Two flat bars, one on each side of a walking toy, keep its soles level. They hang on a common pin that crosses the gear case, and this is the pin to design.

From the toy's middle plane, the same on both sides, in mm: the case wall runs from 12.1 to 12.7 and has a 3.6 hole. The bar runs from 21.9 to 22.9 and has a 2.65 hole. Outside it comes a push-on cap shared with other pins, its mouth at 23.0, its bore 2.41 and 3.5 deep.

The pin is laid into one wall before the other wall is closed over it, and must not wander sideways afterwards. Each bar pulls or pushes with up to 10 N and rocks 7° each way, 78 times a minute. The toy is used indoors. 50,000 pins a year.

The pin has to locate itself and both bars without extra collars, so its steps do that work. It is cold headed from C10C wire and zinc plated, 53 mm long.

- The middle is 4.5 mm thick and 24.2 long. It is too thick for the 3.6 mm holes, so the two walls trap it.
- From the walls out to 21.8 mm it is 3.5 mm. That shoulder stops the bar 0.1 mm short of its inner face.
- The ends are 2.5 mm: 0.15 mm of play in the bars, and 0.09 mm of grip in the caps. They run to 26.5 mm, the full depth of the cap's bore, with a 0.6 mm chamfer for a start. From 23.0 mm outward they are knurled, 2.5 mm over the knurl, to hold the caps. The model leaves the knurl out, so the order for the pins must ask for it.

The highest stress is at the wall: 10 N × 9.7 mm = 97 N·mm on 3.5 mm, or 23 MPa.

The model, in CadQuery:

```python
"""Bar pin."""

import cadquery as cq

STRIP = 1  # levers, bars and links
PIN = 2.5
PIN_LEAD = 0.6
LIMB_PIN = 4
ROD_TIP = 3
END_PLAY, FLOAT = 0.1, 0.25  # along a pin: on a single piece, and each way where several pieces add up
LEG_X = 23.5
ARM_SEAT_OUT = 72
DOME_BORE_L = 2.4
LEG_HALF_W = 14
LEG_NECK_W = 6
SLEEVE_LIP = (7.2, 0.5)
CAP_BORE_L = 3.5
CASE_X = 12.1
CROSS_PINS = {"hip": (6, 5), "bar": (4.5, 3.5), "shoulder": (6, 5)}  # diameters between the walls, which they space, and from there to the levers
LEVER_X = LEG_X - LEG_NECK_W - STRIP
LINK_X = LEVER_X + STRIP + 0.3
ARM_LEVER_X = LINK_X + STRIP + END_PLAY
BAR_X = LEG_X - STRIP / 2 - END_PLAY - STRIP
CAP_X = {"hip": LEG_X + LEG_HALF_W + FLOAT, "bar": BAR_X + STRIP + END_PLAY, "shoulder": ARM_SEAT_OUT + 2 * FLOAT}
STOP_X = {"hip": LEVER_X - SLEEVE_LIP[1] - FLOAT, "bar": BAR_X - END_PLAY, "shoulder": ARM_LEVER_X - FLOAT}


def tip(d, z, way, lead=0.2):
    """A chamfered end, from the axis outward; way: along z into the piece."""
    return [(0, z), (d / 2 - lead, z), (d / 2, z + way * lead)]


def both_ways(half):
    return half + [(r, -z) for r, z in half[::-1]]


def cross_pin_profile(name):
    """Shut in between the walls by its middle; each limb stops on a shoulder, and is capped on the tip."""
    (core, seat), stop = CROSS_PINS[name], STOP_X[name]
    tip_d, end = (ROD_TIP, CAP_X[name] + DOME_BORE_L) if name == "shoulder" else (PIN, CAP_X[name] + CAP_BORE_L)
    wall = {"hip": LEG_X + LEG_HALF_W, "shoulder": ARM_SEAT_OUT}.get(name)
    journal = [(tip_d / 2, 1.5 - wall), (LIMB_PIN / 2, 3 - wall), (LIMB_PIN / 2, -stop)] if wall else [(PIN / 2, -stop)]
    return both_ways([*tip(tip_d, -end, 1, PIN_LEAD), *journal, (seat / 2 - 0.1, -stop), (seat / 2, 0.3 - stop), (seat / 2, -CASE_X), (core / 2, -CASE_X)])


profile = cross_pin_profile("bar")

result = cq.Workplane("XZ").polyline(profile).close().revolve(360, (0, 0), (0, 1))
```
